In a micro servo's gear train, this is the last gear before the output, and it carries up to 79 mN m when the servo stalls. It turns on a fixed 1.18 mm pin. Taking its underside as zero, a driving pinion 6.0 mm away reaches up to 1.95 mm; it has 8 teeth of module 0.3, shifted out by 0.95 modules, and measures 3.36 mm over the tips. The output wheel, on the same centre line, lies between 2.0 and 4.9 mm; it has 23 teeth of module 0.4, shifted in by 0.9, and measures 9.56 mm. The ratios are 32 to 8 in and 23 to 7 out. A gear below ends at -0.05 mm and a fixed seat above begins at 5.1 mm. The chamber is 10.4 mm across at its mouth and narrows slightly upward. It runs greased; 500,000 are made a year.

The pinion decides this gear. At stall its seven teeth carry 79 / 1.4 = 56 N, so I want hardened steel, in one piece with the wheel. The 9.84 mm wheel sits directly against the 4.04 mm pinion and would block a hob, so I mould the gear from 42CrMo4 powder, sinter and harden it.

Seven teeth would be undercut at standard form. Shifting them out by 0.9 modules, to match the output wheel, avoids that and leaves a 2.28 mm root: 0.54 mm of metal round the 1.2 mm bore.

The wheel's 32 teeth are shifted in and slender, so their roots are rounded to 0.18 mm. Its face is 1.7 mm, 0.3 mm below the output wheel. The pinion runs on to 5.0 mm, past the whole of its mate, and leaves 0.1 mm under the seat. The bore is reamed for 0.02 mm of play and chamfered at its lower end.

The model, in FreeCAD:

```python
"""Third gear."""

import math

import FreeCAD as App
import Part
from FreeCAD import Vector

DECK = 15.9  # floor under the gears, above the servo's bottom face
LEAD_IN = 0.15
FIT = 0.05  # play between stacked gears
END_FLOAT = 0.1  # more of it over each stack of gears


class Stage:
    def __init__(self, module, pinion, wheel, shift, pinion_addendum, wheel_addendum, face, wheel_fillet):
        self.module = module
        self.pinion = pinion
        self.wheel = wheel
        self.shift = shift
        self.pinion_addendum = pinion_addendum
        self.wheel_addendum = wheel_addendum
        self.face = face
        self.wheel_fillet = wheel_fillet


STAGES = [
    Stage(0.2, 9, 47, 0.6, 0.85, 1.15, 1.0, 0),
    Stage(0.25, 10, 38, 0.75, 0.8, 1.35, 1.3, 0),
    Stage(0.3, 8, 32, 0.95, 0.65, 1.35, 1.7, 0.18),
    Stage(0.4, 7, 23, 0.9, 0.65, 1.35, 2.9, 0.24),  # flanks: 770 MPa with 60 mN m at the output, 1600 with 79 mN m on this gear
]
PRESSURE_ANGLE, TIP_CLEARANCE = 20, 0.2  # the clearance in modules
BACKLASH = 0.015  # off the thickness of each tooth: 0.5 degrees at the output, and about 1.8 more from the bearings
GEAR_GAP = 0.3  # between wheels that pass over each other
WHEEL_Z = [DECK + GEAR_GAP + sum(s.face + GEAR_GAP for s in STAGES[:k]) for k in range(4)]
OUTPUT_Z = WHEEL_Z[3]
GEAR_TOP = OUTPUT_Z + STAGES[3].face + END_FLOAT
GEAR_H = {1: WHEEL_Z[2] - FIT - WHEEL_Z[0], 2: OUTPUT_Z - FIT - WHEEL_Z[1], 3: GEAR_TOP - WHEEL_Z[2]}
GEAR_BORE = {1: 1.2, 2: 1.3, 3: 1.2}


def polar(radius, angle):
    return Vector(radius * math.cos(angle), radius * math.sin(angle), 0)


def tooth_flank(module, teeth, shift, root_d, tip_d):
    """One involute flank from its foot to the tip, as (radius, angle from the tooth's middle)."""
    alpha, pitch_r = math.radians(PRESSURE_ANGLE), module * teeth / 2
    base_r = pitch_r * math.cos(alpha)
    thickness = module * (math.pi / 2 + 2 * shift * math.tan(alpha)) - BACKLASH
    start = thickness / (2 * pitch_r) + math.tan(alpha) - alpha
    first, last = (math.sqrt(max((d / 2 / base_r) ** 2 - 1, 0)) for d in (root_d, tip_d))
    rolls = [math.sqrt(first**2 + (last**2 - first**2) * k / 4) for k in range(5)]
    return [(base_r * math.hypot(1, t), start - t + math.atan(t)) for t in rolls]


def toothed(module, teeth, shift, tip_d, mate_addendum, root_fillet=0):
    """A gear's outline, with a tooth on +X."""
    root_d = module * (teeth + 2 * (shift - mate_addendum - TIP_CLEARANCE))
    flank, pitch = tooth_flank(module, teeth, shift, root_d, tip_d), math.tau / teeth
    foot_r, foot = flank[0]
    spread = math.asin(root_fillet / (root_d / 2 + root_fillet))
    blend_r, toe = (root_d / 2 + root_fillet) * math.cos(spread), foot + spread
    tooth = []
    for side in (-1, 1):
        curve = Part.BSplineCurve()
        curve.interpolate([polar(r, side * a) for r, a in flank])
        tooth.append(curve.toShape())
        if foot_r > blend_r + 1e-4:
            tooth.append(Part.LineSegment(polar(blend_r, side * foot), polar(foot_r, side * foot)).toShape())
        if root_fillet:
            start, end = polar(blend_r, side * foot), polar(root_d / 2, side * toe)
            centre = polar(root_d / 2 + root_fillet, side * toe)
            middle = centre + ((start + end) * 0.5 - centre).normalize() * root_fillet
            tooth.append(Part.Arc(start, middle, end).toShape())
    tooth.append(Part.Arc(*[polar(tip_d / 2, k * flank[-1][1]) for k in (-1, 0, 1)]).toShape())
    tooth.append(Part.Arc(*[polar(root_d / 2, a) for a in (toe, pitch / 2, pitch - toe)]).toShape())
    edges = [edge.rotated(Vector(0, 0, 0), Vector(0, 0, 1), 360 * k / teeth) for k in range(teeth) for edge in tooth]
    return Part.Face(Part.Wire(Part.sortEdges(edges)[0]))


def pinion_diameter(stage):
    return stage.module * (stage.pinion + 2 * (stage.shift + stage.pinion_addendum))


def wheel_diameter(stage):
    return stage.module * (stage.wheel + 2 * (stage.wheel_addendum - stage.shift))


def pinion_teeth(stage):
    return toothed(stage.module, stage.pinion, stage.shift, pinion_diameter(stage), stage.wheel_addendum)


def wheel_teeth(stage):
    return toothed(stage.module, stage.wheel, -stage.shift, wheel_diameter(stage), stage.pinion_addendum, stage.wheel_fillet)


n = 3

wheel = wheel_teeth(STAGES[n - 1]).extrude(Vector(0, 0, STAGES[n - 1].face))
pinion = pinion_teeth(STAGES[n]).extrude(Vector(0, 0, GEAR_H[n]))
gear = wheel.fuse(pinion).removeSplitter()

bore = Part.makeCylinder(GEAR_BORE[n] / 2, GEAR_H[n])
countersink = Part.makeCone(GEAR_BORE[n] / 2 + LEAD_IN, 0, GEAR_BORE[n] / 2 + LEAD_IN)
gear = gear.cut(bore.fuse(countersink))

result = gear
Part.show(result)
```
